This part holds the top of a landing leg under a frame corner of a 40 kg spraying drone.

- The leg is a round tube, 28.6 mm outside, square to the seat. Its end butts on the frame in the plane of the seat, so upright thrust goes straight from tube to frame.
- The frame offers a flat ring round the tube's axis, about 41.5 mm outside and 33 inside, a rib about 5 mm wide that crosses the ring in line with the threads and takes the tube's end, and two M5 threads, about 7.8 long and open at the far end, 27 mm to either side of the axis.
- The leg leans outward, so the 600 N of a hard landing act up to 86 mm outside the middle of the seat: 51 N m, acting across the line of the two threads.
- A dealer must be able to change a bent leg with hand keys.
- It lives in dust, water and crop chemicals.
- 8,000 are needed a year.

The tube's end carries the thrust, so the socket has to resist bending and keep the tube from dropping out. At 8,000 a year I die cast it in A380 and paint it.

A flange 6 mm thick, 41 by 69, covers the ring almost to its rim. Its half width of 20.5 mm is the lever against the landing: 51 N m / 20.5 mm = 2.5 kN, or about 1.25 kN for each M5 screw.

A barrel runs down through it and grips 42 mm of tube. It tapers outside from 38.8 to 35.8 mm for draft, which leaves at least 3.5 mm of wall. The bore is cast small and machined to 28.7, a sliding fit. A 2 mm slit and one M4 screw through a lug close it on the tube, so a leg comes out without drilling or glue. A core rib leaves the slit's inner part in the casting, and the mill cuts the rest through the lug. Spot faces give screw and nut square seats on the drafted lug.

The model, in build123d:

```python
"""Leg socket."""

from build123d import *

DRAFT = 2  # die castings outside, mouldings
CLEAR = {3: 3.4, 4: 4.5, 5: 5.5}  # ISO 273 clearance holes
LEG_D = 28.575
SOCKET_D, SOCKET_L, SOCKET_FLANGE, SOCKET_SCREW_Y, SOCKET_SLIT = 37, 42, 6, 27, 2
SOCKET_LUG_X, SOCKET_LUG_Z, SOCKET_LUG_W = 22, -33, 10
SOCKET_BORE = LEG_D + 0.1
UP = (Align.CENTER, Align.CENTER, Align.MIN)
DOWN = (Align.CENTER, Align.CENTER, Align.MAX)


def drill(at, along, d, depth):
    """A plain hole from a point, along a direction."""
    with Locations(Plane(at, z_dir=along)):
        Cylinder(d / 2, depth, align=UP, mode=Mode.SUBTRACT)


cast = False

with BuildPart() as socket:
    with BuildSketch():
        RectangleRounded(SOCKET_D + 4, 2 * SOCKET_SCREW_Y + 15, 12)
    extrude(amount=-SOCKET_FLANGE, taper=DRAFT)
    Cone(SOCKET_D / 2 - 0.6, SOCKET_D / 2 + 0.9, SOCKET_L, align=DOWN)
    fillet(socket.edges(Select.NEW).filter_by_position(Axis.Z, -SOCKET_FLANGE - 0.1, 0.1 - SOCKET_FLANGE), 1)
    with BuildSketch():
        with Locations((SOCKET_LUG_X - 3, 0)):
            RectangleRounded(20, SOCKET_LUG_W + 2.7, 4)
    extrude(amount=-SOCKET_L, taper=DRAFT)
    with BuildSketch():  # a rib of the core leads the slit
        with Locations((LEG_D / 2, 0)):
            RectangleRounded(12.5, 4.6, 1.6)
    extrude(amount=-SOCKET_L, taper=1.5, mode=Mode.SUBTRACT)
    if cast:
        Cone(LEG_D / 2 - 1.7, LEG_D / 2 - 0.4, SOCKET_L, align=DOWN, mode=Mode.SUBTRACT)
    else:
        Hole(SOCKET_BORE / 2)
        with Locations((0, SOCKET_SCREW_Y), (0, -SOCKET_SCREW_Y)):
            Hole(CLEAR[5] / 2)
        with Locations((SOCKET_LUG_X, 0, 0)):
            Box(SOCKET_D, SOCKET_SLIT, 3 * SOCKET_L, mode=Mode.SUBTRACT)
        drill((SOCKET_LUG_X, SOCKET_LUG_W, SOCKET_LUG_Z), (0, -1, 0), CLEAR[4], 2 * SOCKET_LUG_W)
        for side in (1, -1):  # spot faces for the clamp screw and its nut
            drill((SOCKET_LUG_X, side * SOCKET_LUG_W / 2, SOCKET_LUG_Z), (0, side, 0), 9, SOCKET_LUG_W)

result = socket.part
```
